- Closes the top of a survey drone's pod behind the wing, and carries the engine's ignition unit.
- Datum: centreline, rear edge of the pod, top faces of two rails.
- The pod's roof flange lies 9 to 11 mm above the rails, rising aft. It has an opening about 120 mm wide that ends 20 mm ahead of the rear edge.
- The outside continues the pod's dome: about 162 mm wide at the roof, with its crown 44 mm above the rails in front and 41 mm at the rear.
- The wing's trailing edge is 50 mm ahead of the rear edge. The wing lifts off; this part stays. A fairing on the wing continues the dome forward, and ends 0.5 mm ahead of the trailing edge.
- Rails: one M4 thread in each, 50 mm either side of centre and 38 mm ahead of the rear edge.
- Ignition unit: 110 g, 70 x 40 mm over its lugs, lug holes 60 mm apart across the pod.
- Rain, engine vibration.
- 100 a year.

The outside is a piece of a double-curved dome, and only 100 are needed, so it is printed in PA12 without a tool. The shell is 1.6 mm thick on top. It starts 1 mm behind the wing's trailing edge, so the wing comes off without touching it.

The screws must pull on the rails, not on the thin roof. Two 13 mm posts therefore go down through the opening and stand on the rails. Each has a 9 mm well for the screw's head, with a floor of 4 mm under it.

The dome offers no flat seat for the ignition unit. A pad of 72 x 40 mm, 8 mm thick, is built into the crown, its top 0.9 to 3 mm above the dome along the centreline. Two 2.4 mm pilot holes, 60 mm apart, take thread-forming screws, which is enough for 110 g.

Rain could get into the pod in three places. The first is the wells. The dome falls away outward, so the posts rise about 7 mm above it on their outer side to stand 0.8 mm above it on their inner side. Posts 4 mm lower would end up to 1.5 mm below the shell there, and the wells would leak into the pod. A 9 mm rubber plug shuts each well.

The second is a slit of 0.9 mm between the deck and the roof. The deck's lower edge is only 1.4 to 2 mm wide, too narrow to carry a seal, so a strip of closed-cell sponge, 2 mm thick and 6 mm wide, is stuck to the roof under it, and the edge presses it down to 0.9 mm.

The third is a slit of 1.5 mm to the wing's fairing, which is taped over each time the wing is fitted. The tape runs down to the roof on both sides, and is cut there to fold onto the wing's trailing edge. It has 8 mm of dome to hold on ahead of the pad, and 4.5 mm ahead of the posts. A 44 mm pad with its middle 5 mm farther forward would leave it 1 mm, which is no hold.

CAD program (CadQuery, mm):

```python
"""Rear deck. Stays on the pod behind the wing, with a pad for the ignition unit.
y runs aft and z up: the pod's rear edge is at y = 360, and the rails' top faces are at z = 601."""

import math
import cadquery as cq

WING_Y, WING_Z = -20, 620  # leading edge of the centre section
ROOT_CHORD = 330
WING_BOLT_X = 50
FOOT_SEAT_Z = -2
FOOT_H = 17
PILOT = 2.4
NOSE_Y, POD_END, CHINE_Z, POD_WALL = -800, 360, 516, 1.6
POD_ROWS = [(0, 0, 0), (52, 42, 32), (96, 86, 66), (132, 128, 95), (155, 157, 115), (161, 165, 126), (155, 156, 128), (141, 141, 127), (123, 126, 116)]  # half width, crown, keel
POD_FULL, POD_LEAN = 2.8, {1: 0.26, -1: 0.18}  # how full the sections are, and how the sides lean in from the chine
DECK_Z = 596
DECK_SLOPE = 2.5
DECK_SEAM = 0.9  # filled by a sponge strip on the roof
REAR_DECK_SCREW_Y, COIL_Y = 322, 339


def sin(degrees):
    return math.sin(math.radians(degrees))


def cos(degrees):
    return math.cos(math.radians(degrees))


def solve(rising, low, high):
    """Where a rising function passes zero."""
    for _ in range(30):
        middle = (low + high) / 2
        low, high = (middle, high) if rising(middle) < 0 else (low, middle)
    return low


RAIL_Z = WING_Z + FOOT_SEAT_Z - FOOT_H


def pod_row(t):
    """Half width, crown and keel at t, which runs from nose to firewall; the rows crowd toward the nose."""
    rows = [[-v for v in POD_ROWS[1]], *POD_ROWS, [2 * b - a for a, b in zip(*POD_ROWS[-2:])]]
    k = min(int(t * (len(POD_ROWS) - 1)), len(POD_ROWS) - 2)
    f = t * (len(POD_ROWS) - 1) - k
    return [b + f * (c - a + f * (2 * a - 5 * b + 4 * c - d + f * (3 * (b - c) + d - a))) / 2 for a, b, c, d in zip(*rows[k:k + 4])]


def pod_surface(y, angle, half=1):
    """Point and outward normal of the top (1) or belly (-1); angle runs from the left chine (0) to the right (180)."""
    def at(t, angle):
        width, crown, keel = pod_row(t)
        r = (abs(cos(angle)) ** POD_FULL + abs(sin(angle)) ** POD_FULL) ** (-1 / POD_FULL)
        rise = r * sin(angle)
        return cq.Vector(width * r * cos(angle) * (1 - POD_LEAN[half] * rise), NOSE_Y + (POD_END - NOSE_Y) * t * t, CHINE_Z + rise * (crown if half > 0 else -keel))
    t = math.sqrt((y - NOSE_Y) / (POD_END - NOSE_Y))
    point = at(t, angle)
    return point, (at(t + 1e-5, angle) - point).cross(at(t, angle + 1e-3) - point).normalized() * half


def pod_line(y, half, inset=0):
    return [point - normal * inset for point, normal in (pod_surface(y, 180 * k / 24, half) for k in range(25))]


def pod_body(half, inset=0, past=0, skirt=2):
    """The top or the belly as a solid, set in by inset, with a skirt beyond the chine."""
    sections, count = [], 28
    for k in range(count + 1):
        line = pod_line(NOSE_Y + (POD_END + past - NOSE_Y) * (0.012 + 0.988 * (k / count) ** 1.15) ** 2, half, inset)
        if k in (0, count):
            line = [cq.Vector(p.x, line[6].y, p.z) for p in line]
        curve = cq.Edge.makeSpline(line, parameters=list(range(len(line))))
        corners = [cq.Vector(p.x, p.y, CHINE_Z - half * skirt) for p in (line[-1], line[0])]
        way_back = cq.Wire.makePolygon([line[-1], *corners, line[0]])
        sections.append(cq.Wire.assembleEdges([curve, *way_back.Edges()]))
    return cq.Workplane(obj=cq.Solid.makeLoft(sections))


def seam_z(y):
    return DECK_Z + DECK_SEAM + y * math.tan(math.radians(DECK_SLOPE))


def crown_z(y):
    return pod_surface(y, 90)[0].z


COIL_Z = round(crown_z(COIL_Y - 20)) + 1
COIL_SCREWS = [(-30, COIL_Y), (30, COIL_Y)]
DECK_SCREWS = [(WING_BOLT_X, REAR_DECK_SCREW_Y), (-WING_BOLT_X, REAR_DECK_SCREW_Y)]


def hump_z(x, y):
    return pod_surface(y, solve(lambda angle: x - pod_surface(y, angle)[0].x, 0, 90))[0].z


front, back = WING_Y + ROOT_CHORD + 1, POD_END - 0.2

# The pod's top between the wing and the firewall, above the sloping seam
side = (
    cq.Workplane("YZ")
    .polyline([(front, seam_z(front)), (back, seam_z(back)), (back, 700), (front, 700)])
    .close()
    .extrude(150, both=True)
)
room = pod_body(1, POD_WALL, 3, 4).intersect(
    cq.Workplane("XY", origin=(0, POD_END - POD_WALL - 50, CHINE_Z)).box(300, 100, 400)
)
deck = pod_body(1).intersect(side).cut(room)

pad = (
    cq.Workplane("XY", origin=(0, COIL_Y, COIL_Z - 8))
    .box(72, 40, 8, centered=(True, True, False))  # leaves room ahead for the tape over the front slit
    .edges("|Z")
    .fillet(6)
)
boss_top = hump_z(WING_BOLT_X + 7, REAR_DECK_SCREW_Y) + 7  # above the dome all round; a plug shuts the well
bosses = (
    cq.Workplane("XY", origin=(0, 0, RAIL_Z))
    .pushPoints(DECK_SCREWS)
    .circle(13 / 2)
    .extrude(boss_top - RAIL_Z)
)
deck = deck.union(pad).union(bosses)

wells = (
    cq.Workplane("XY", origin=(0, 0, RAIL_Z + 4))
    .pushPoints(DECK_SCREWS)
    .circle(9 / 2)
    .extrude(700 - RAIL_Z - 4)
)
screw_holes = (
    cq.Workplane("XY", origin=(0, 0, RAIL_Z))
    .pushPoints(DECK_SCREWS)
    .circle(4.5 / 2)
    .extrude(700 - RAIL_Z)
)
pilots = (
    cq.Workplane("XY", origin=(0, 0, COIL_Z - 9))
    .pushPoints(COIL_SCREWS)
    .circle(PILOT / 2)
    .extrude(9)
)

result = deck.cut(wells).cut(screw_holes).cut(pilots)
```
